A coil on a motor's tooth must not touch the steel where it turns over the stack's ends; this part goes there, at both ends of twelve teeth, 72,000 a year. Datum is the stack's end face, with radii from the shaft axis along the tooth. The tooth is 8 mm wide, and the coil lies between radii 28.8 and 39.5 mm. Its end piles up 3.2 mm deep at the inner side and 6 mm at the outer. The yoke has a 2.5 mm hole at radius 41.3 mm, and at one end two bumps 0.25 mm high and 1.5 mm across stand at radii 31 and 36.5 mm. At the other end two barbed 1.2 mm terminal pins stand at radius 41.1 mm, 4 mm either side, and a circuit board lies 9 mm from the stack. Neighbouring teeth are 30 degrees apart, and the stator bore is 54 mm. The winding runs near 115 °C at 230 V.

With 72,000 a year, one mould should serve both ends, so every cap has the pin posts even where no pin is fitted. The material is flame-retardant PA6-GF30, stiff enough to hold the turns when warm.

A 2 mm floor covers the tooth, its edges rounded to 0.8 mm for the wire. On top of the floor the coil reaches 5.2 mm at the inner side and 8 mm at the outer. The two walls are therefore 6 and 9 mm high, and the outer one also carries the board. They are 1.5 mm thick, and 13.6 and 20 mm wide, which leaves about 1 mm to the next tooth's.

A peg of 2.35 mm, 3 mm long, sets the cap in the yoke. Two recesses 0.4 mm deep clear the bumps, so the floor lies flat. The posts are 6.5 mm high with holes 0.01 mm tight on the pins, and the outer wall is notched above them to let the coil's ends out. So slight a fit can't be trusted to hold a pin in warm nylon; its barbs do that, biting 0.07 mm into the plastic.

The part in CadQuery (millimetres):

```python
"""Tooth insulator."""

import math
import cadquery as cq

MOULD_R = 0.4
TOOTH_DIMPLES = [(31, 0), (36.5, 0)]
TOOTH_W = 8
SLOT_IN = 28.8
SLOT_OUT = 39.5
PEG_AT = 41.3
PEG_D = 2.5
PEG_L = 3
PEG_PLAY = 0.15
CAP_FLOOR, CAP_WALL, CAP_INNER_H, CAP_OUTER_H, CAP_TAIL, CAP_RECESS = 2, 1.5, 6, 9, 2, (2, 0.4)
CAP_WALLS = [(SLOT_IN - CAP_WALL / 2, 6.8, CAP_INNER_H), (SLOT_OUT + CAP_WALL / 2, 10, CAP_OUTER_H)]  # middle, half width, height
PIN_AT = (41.1, 4)
PIN_D = 1.2
PIN_SUNK = 3
PIN_FIT = 0.01
POST_D = 3.2
POST_H = 6.5
WIRE_D = 0.58
SADDLE_R = 0.8
WRAP_D = PIN_D + 2 * WIRE_D


def lean(depth, angle):
    return depth * math.tan(math.radians(angle))


def make_tooth_insulator():
    """The cap on each end of a tooth: a saddle between two walls, a peg for the yoke, two posts for terminal pins, room for the end leaf's interlocks."""
    posts = [(PIN_AT[0], side * PIN_AT[1]) for side in (-1, 1)]
    cap = (
        cq.Workplane("XY", origin=(CAP_WALLS[0][0], 0, 0))
        .box(PEG_AT + CAP_TAIL - CAP_WALLS[0][0], TOOTH_W, CAP_FLOOR, centered=(False, True, False))
        .edges("|X and >Z")
        .fillet(SADDLE_R)
    )
    for middle, half, high in CAP_WALLS:
        outline = cq.Sketch().rect(CAP_WALL, 2 * half).vertices().fillet(0.4)
        wall = cq.Workplane("XY", origin=(middle, 0, 0)).placeSketch(outline).extrude(high, taper=1)
        cap = cap.union(wall)
    saddle_ends = cq.selectors.BoxSelector(
        (SLOT_IN - 0.1, -1, CAP_FLOOR - 0.01), (SLOT_OUT + 0.1, 1, CAP_FLOOR + 0.01)
    )
    cap = cap.edges("|Y").edges(saddle_ends).fillet(MOULD_R)

    post = cq.Solid.makeCone(POST_D / 2, POST_D / 2 - lean(POST_H, 1), POST_H)
    cap = cap.union(cq.Workplane("XY").pushPoints(posts).eachpoint(post))

    notch_h = CAP_OUTER_H - POST_H
    top = (WRAP_D + 0.8) / 2
    bottom = top - lean(notch_h, 5)
    for _, y in posts:
        notch = (
            cq.Workplane("YZ", origin=(SLOT_OUT - 1, y, POST_H))
            .polyline([(-bottom, 0), (bottom, 0), (top, notch_h), (-top, notch_h)])
            .close()
            .extrude(CAP_WALL + 2)
        )
        cap = cap.cut(notch)

    pins = (
        cq.Workplane("XY", origin=(0, 0, POST_H))
        .pushPoints(posts)
        .circle((PIN_D - PIN_FIT) / 2)
        .extrude(-PIN_SUNK)
    )
    cap = cap.cut(pins)

    peg = (
        cq.Workplane("XY", origin=(PEG_AT, 0, 0))
        .circle((PEG_D - PEG_PLAY) / 2)
        .extrude(-PEG_L)
        .faces("<Z")
        .edges()
        .chamfer(0.3)
    )
    cap = cap.union(peg)

    dimples = cq.Workplane("XY").pushPoints(TOOTH_DIMPLES).circle(CAP_RECESS[0] / 2).extrude(CAP_RECESS[1])
    return cap.cut(dimples)


result = make_tooth_insulator()
```
